At each end of a patrol robot's steel frame, the thrust of a bumper post and of a suspension pivot must reach a 25 mm square tube that runs fore and aft. Please design the piece that does this; we need 400 a year.

Take the corner between the tube's outer face and the inner cross plate as datum. The end plate, 4 mm thick, stands parallel to the inner one, 120 away. The pivot is 32.5 out from the tube on the inner plate, which ends 52.5 out. The post, 16 in diameter, is 67.5 out on the end plate, which ends 89.5 out. The post's axis is 22.5 above the tube's underside and the pivot's is 6 below it. Worst fore-and-aft loads are 740 N at the post and 1,350 N at the pivot. A bar 5 x 30 must also stand on the piece, against the tube. It sees road spray.

Without help, the post's 740 N bends the end plate over a 67.5 lever: 50 N m. A 40 mm high strip of 4 mm plate would see about 470 MPa, so it would yield. A flat plate lying level between tube and cross plates takes the same moment in its own plane.

I laser cut it from 3 mm S235 and weld it along three edges. It fills the full 120 between the plates. It is 52.5 wide at the inner plate, flush with that plate's edge, and widens to 83.5 at the end plate, so it spans the post's full width. Its underside lies 8 above the tube's, which puts its mid-plane 13 below the post's axis and 15.5 above the pivot's. The cross plates carry these offsets in bending: at worst 1,350 N x 15.5 = 21 N m on 52.5 x 4² / 6 = 140 mm³ of the inner plate, or 150 MPa, and its S235 yields at 235. Post and pivot together give 50 + 44 = 94 N m. Along the tube the section is 3 x 120² / 6 = 7,200 mm³, which makes 13 MPa. Thickness is therefore set by welding to 4 mm plate and not by strength. The top face gives the bar its footing. No bends or holes are needed. Against the spray it is painted with the frame, after welding.

The model, in CadQuery:

```python
"""End gusset, from the inner cross plate to the end plate behind the bumper's post. Its edge along the tube lies on x = 0, its edge on the inner cross plate on y = 0, and the middle of its thickness on z = 0."""

import cadquery as cq

AXLE_Y = 290
POST_X = 150
POST_D = 16
PLATE = 4
TUBE = 25
SILL_X = 70
END_Y = 470
BULKHEAD_GAP = 112
INNER_BULKHEAD_Y = AXLE_Y - BULKHEAD_GAP / 2 - PLATE  # two cross plates flank the axle: this is the far one's face toward the robot's middle; the gusset stands on the one nearer the end plate
GUSSET_T = 3
PIVOT_LOBE = 20
PIVOT_X = 115

SILL_OUT, END_BAY = SILL_X + TUBE / 2, END_Y - INNER_BULKHEAD_Y - BULKHEAD_GAP - 2 * PLATE

near, far = PIVOT_X + PIVOT_LOBE - SILL_OUT, POST_X + POST_D - SILL_OUT
gusset = (
    cq.Workplane("XY")
    .workplane(offset=-GUSSET_T / 2)
    .polyline([(0, 0), (near, 0), (far, END_BAY - 10), (far, END_BAY), (0, END_BAY)])
    .close()
    .extrude(GUSSET_T)
    .edges(cq.selectors.NearestToPointSelector((far, END_BAY - 10, 0)))
    .fillet(5)
)

result = gusset
```
